Please design the link between a gripper's piston and its three jaws. It slides 3.3 mm along the axis and must push the jaws out as it rises and pull them in as it sinks. Heights count from the floor of its room, at its lowest position.

Each jaw, 120 degrees apart, has an oblique T-recess at 45 degrees, falling outward. The working face of its lips passes through radius 3.7, height 6.15, and ends at 6.25. The recess is 6.2 wide and 1.7 deep from that face, with a ramp 3.3 wide sunk to 1.8 along its middle; the lips are 1.4 thick with a 3.4 slot between them. Pockets below the jaws are 6.4 wide, reach radius 10.3 with 1.6 corner radii, and meet in an 8 mm well; a cover lies at 9.8.

Below, a 5 mm bore, 4.97 once coated and honed, with an O-ring guides it down to −5.7. The piston's 5 mm socket has an O-ring too and ends at −12.5, with an M2.5 screw entering 4.1.

Piston force at 8 bar: 204 N up, 188 N down. Greased, long life. Grinding wheels can't reach under overhangs.

Head and rod are one piece of 16MnCr5, so no joint can put the ribs off the rod's axis. It is turned from bar, the three ribs are milled in one clamping on the rod, and after hardening the rod is ground between centres.

Each rib is 5.8 wide on a 3.1 web, clear of the recess and slot at the sides. The flanges pull on the lips and the raised back pushes on the ramp. Flanges are lapped because no wheel reaches under them, and the back is ground to leave 0.08 mm of play.

At the top of the stroke 3.3 x 2.4 = 8 mm² of flange still bears on each jaw; 188 / 3 x 1.41 = 89 N gives 11 MPa. The head is 5.8 high and then stands 0.4 under the cover. Arms 10 long stay 0.3 inside their pockets.

The rod is 4.92 in its 5 mm bore, with a slim ramp at the tip to enter the seals.

The part in FreeCAD (millimetres):

```python
"""Wedge hook. Three arms with sloping T-ribs on the piston rod. Origin under the head, 0.3 above the floor of its room at the lowest position."""

import math
import FreeCAD as App
import Part
from FreeCAD import Vector

CYLINDER_H = 18
GUIDE_H = 14
LEAD = 0.3  # lead-in chamfer
JAWS = 3
JAW_PITCH = 360 / JAWS
SPIGOT_H = 3
FLOOR = 3.3
ROD_D, ROD_PLAY = 5, 0.08  # 0.05 of play in the coated and honed bore
ROD_LEAD, ROD_LEAD_L = 0.4, 0.7  # ramp whose tip is narrower than the seals
NECK_H = 5
FOOT_H = 5
SLOT_FLOOR = GUIDE_H - NECK_H - FOOT_H
GUIDE_PLAY = 0.1  # of each jaw in its guide, before coating; half of it lies under the jaw
POCKET_DEPTH = 1.3
POST_T = 4
POST_R = 8.7  # inner face of the post that carries the finger on each jaw, closed: clear of the cover
JAW_L = 10
NOSE_R = POST_R + POST_T - JAW_L  # the jaw's inner end, closed
RAMP_ANGLE = 45  # from the axis
RAMP_X, RAMP_Z = 1, 4.8  # a point of the lips' working face, from the jaw's nose and sole
RECESS_T = 1.8
RIB_W, WEB_W, BACK_W, FLANGE_T, HOOK_GROOVE = 5.8, 3.1, 2.8, 1.5, 1.7
RAMP_PLAY = 0.08  # lets a jaw tilt through its guide's play, so that the guide and not the rib bears the finger's moment
ARM_R, ARM_CORNER, WEDGE_H, WEDGE_CORNER, WEDGE_GAP = 10, 1, 5.8, 2.5, 0.3
UNDERCUT_D, UNDERCUT_W = 4.6, 0.8  # grinding relief on the rod
CENTRE_D, CENTRE_PILOT_D, CENTRE_DEPTH, ROD_CENTRE_D, CENTRE_ANGLE = 2.1, 1, 2.2, 3, 60  # the rod is ground between these centres
RIB_T = RECESS_T - RAMP_PLAY
LIFT = 3.3  # of the piston: the play of ramps and guides leaves 3.1 at the jaw
SOCKET_DEPTH = 3.5
PISTON_M = 2.5
ROD_THREAD = 4.8
PISTON_H = CYLINDER_H - SPIGOT_H - FLOOR - LIFT
JAW_Z = CYLINDER_H + SLOT_FLOOR + GUIDE_PLAY / 2
WEDGE_Z = CYLINDER_H + SLOT_FLOOR - POCKET_DEPTH + WEDGE_GAP
ROD_L = WEDGE_Z - (FLOOR + PISTON_H - SOCKET_DEPTH)
PITCH = {2: 0.4, 2.5: 0.45, 3: 0.5}
UP = Vector(0, 0, 1)
DOWN = Vector(0, 0, -1)


def thirds(first=0):
    return [first + k * JAW_PITCH for k in range(JAWS)]


def tap_drill(m):
    return m - PITCH[m]


def drilled_depth(m, thread):
    """A blind thread's core hole runs two pitches past it."""
    return thread + 2 * PITCH[m]


def ramp_plane(x, z):
    """The hook's working plane: x runs down the slope, z points up and outward."""
    return App.Placement(Vector(x, 0, z), App.Rotation(Vector(0, 1, 0), 90 - RAMP_ANGLE))


WEDGE_RAMP = ramp_plane(NOSE_R + RAMP_X, JAW_Z + RAMP_Z - WEDGE_Z) * App.Placement(Vector(0, 0, RAMP_PLAY / 2), App.Rotation())


def mirrored(half):
    """An outline from its half on the +Y side."""
    return [(x, -y) for x, y in half] + half[::-1]


def arm_outline():
    """One arm, up to and including the inner corner before the next."""
    side = RIB_W / 2
    inner_corner = (side / math.tan(math.radians(JAW_PITCH / 2)), side)
    return mirrored([(ARM_R - ARM_CORNER, side), (ARM_R, side - ARM_CORNER)]) + [inner_corner]


def centre_hole(d, centre_d, depth, pos, direction):
    """A drilled hole with a conical centre at its mouth."""
    cone_h = centre_d / 2 / math.tan(math.radians(CENTRE_ANGLE / 2))
    drill = Part.makeCylinder(d / 2, depth, pos, direction)
    return drill.fuse(Part.makeCone(centre_d / 2, 0, cone_h, pos, direction))


rod = (ROD_D - ROD_PLAY) / 2

star = []
for angle in thirds():
    turn = App.Rotation(UP, angle)
    star += [turn.multVec(Vector(x, y, 0)) for x, y in arm_outline()]
wedge = Part.Face(Part.makePolygon(star + star[:1])).extrude(Vector(0, 0, WEDGE_H))
inner_edges = [e for e in wedge.Edges if math.hypot(e.CenterOfMass.x, e.CenterOfMass.y) < ARM_R / 2]
wedge = wedge.makeFillet(WEDGE_CORNER, inner_edges)
wedge = wedge.makeChamfer(LEAD, [e for e in wedge.Edges if e.CenterOfMass.z < 0.01])

# Each arm: the raised back that opens the jaw, and two grooves whose roofs close it
for angle in thirds():
    ramp = App.Placement(Vector(0, 0, 0), App.Rotation(UP, angle)) * WEDGE_RAMP
    cutters = [Part.makeBox(2 * ARM_R, RIB_W, WEDGE_H, Vector(-ARM_R, -RIB_W / 2, RIB_T))]
    for y in (BACK_W / 2, -BACK_W / 2 - RIB_W):
        cutters.append(Part.makeBox(2 * ARM_R, RIB_W, WEDGE_H, Vector(-ARM_R, y, FLANGE_T)))
    for y in (WEB_W / 2, -WEB_W / 2 - RIB_W):
        cutters.append(Part.makeBox(2 * ARM_R, RIB_W, HOOK_GROOVE, Vector(-ARM_R, y, -HOOK_GROOVE)))
    for cutter in cutters:
        wedge = wedge.cut(cutter.transformed(ramp.toMatrix()))

rod_outline = [
    (0, -ROD_L),
    (rod - ROD_LEAD, -ROD_L),
    (rod, ROD_LEAD_L - ROD_L),
    (rod, -UNDERCUT_W),
    (UNDERCUT_D / 2, -UNDERCUT_W),
    (UNDERCUT_D / 2, 0),
    (0, 0),
    (0, -ROD_L),
]
rod_profile = Part.Face(Part.makePolygon([Vector(x, 0, z) for x, z in rod_outline]))
wedge = wedge.fuse(rod_profile.revolve(Vector(0, 0, 0), UP, 360)).removeSplitter()

# The piston screw's thread, and a centre at each end
rod_end = Vector(0, 0, -ROD_L)
wedge = wedge.cut(centre_hole(PISTON_M, ROD_CENTRE_D, ROD_THREAD, rod_end, UP))
wedge = wedge.cut(Part.makeCylinder(tap_drill(PISTON_M) / 2, drilled_depth(PISTON_M, ROD_THREAD), rod_end, UP))
wedge = wedge.cut(centre_hole(CENTRE_PILOT_D, CENTRE_D, CENTRE_DEPTH, Vector(0, 0, WEDGE_H), DOWN))

result = wedge.removeSplitter()
Part.show(result)
```
